This part carries the magnets of a four-pole servo rotor and passes their torque, 12 N m at peak, to the shaft. Take its front end as zero.

The shaft seat is 30.04 mm in diameter, with an 8 x 7 x 50 key standing 3 mm above a 30 mm circle. The magnets are arcs of 27.5 mm inner radius, bonded on over a length of 80 mm, and one pole is centred over the key. Between the poles, at 45° to the key and every 90°, sit plastic spacers with two pegs each, 3 mm thick and 3 mm long, at 22 and 58.

Half a pole's flux, 1.2 mWb, has to pass from pole to pole through this part. It turns at 2,000 rpm in step with the stator's field. 1,500 a year.

The rotor turns in step with the field, so the flux in it hardly changes and a solid core will do. Stacked sheets would add work for little gain. I turn it from C45 bar: 55 mm outside to suit the magnets, 30 mm bore, 80 mm long.

The wall is 12.5 mm, which carries 0.0012 / (0.0125 × 0.08) = 1.2 T. The keyway is broached 3.3 mm deep and lies under the middle of a pole, where the flux parts to both sides, so the cut costs little.

The core is shrunk on with 0.04 mm of interference. If the key had to take the whole peak, 12 N m at 15 mm is 800 N on about 126 mm² of flank, or 6 MPa.

Eight blind holes, 3.2 mm wide and 4 mm deep, take the pegs. They are drilled in a jig that locates on the keyway, because that sets the poles' angle to the shaft.

The model, in build123d:

```python
"""Rotor core. Solid back iron of the magnets, drilled for the pegs of the pole spacers"""

import math
from build123d import *

JIG_DRILL_POINT = 118
LEAD_IN = 0.5
LAMINATION_T = 0.5
LAMINATIONS = 160
STACK_L = LAMINATION_T * LAMINATIONS
POLES = 4
CORE_D = 55
CORE_BORE = 30
PEG_PITCH = 36
PEG_HOLE_D = 3.2
PEG_HOLE_L = 4
PEGS = [(STACK_L + way * PEG_PITCH) / 2 for way in (-1, 1)]
HUB_KEYWAY_DEPTH = 3.3
KEY_W = 8


def tan(angle):
    return math.tan(math.radians(angle))


def half_section(points):
    """A section to revolve about Z, from corners (radius, z) or (radius, z, fillet)."""
    with BuildSketch(Plane.XZ) as section:
        Polygon(*[p[:2] for p in points], align=None)
        for r, z, radius in (p for p in points if len(p) == 3):
            fillet(section.vertices().sort_by_distance((r, z, 0))[0], radius)
    return section.sketch


def sleeve_section(bore, outside, length, edge=LEAD_IN):
    """A turned ring with a chamfer on each edge."""
    a, b = bore / 2, outside / 2
    return half_section([(a + edge, 0), (b - edge, 0), (b, edge), (b, length - edge), (b - edge, length), (a + edge, length), (a, length - edge), (a, edge)])


r = PEG_HOLE_D / 2
with BuildPart() as hole:
    revolve(half_section([(0, 0), (r, 0), (r, -PEG_HOLE_L), (0, -PEG_HOLE_L - r / tan(JIG_DRILL_POINT / 2))]), Axis.Z)
with BuildPart() as core:
    revolve(sleeve_section(CORE_BORE, CORE_D, STACK_L), Axis.Z)
    Box(CORE_BORE / 2 + HUB_KEYWAY_DEPTH, KEY_W, STACK_L, align=(Align.MIN, Align.CENTER, Align.MIN), mode=Mode.SUBTRACT)
    with Locations(*[(0, 0, z) for z in PEGS]), PolarLocations(CORE_D / 2, POLES, 180 / POLES):
        add(hole.part, rotation=(0, 90, 0), mode=Mode.SUBTRACT)

result = core.part
```
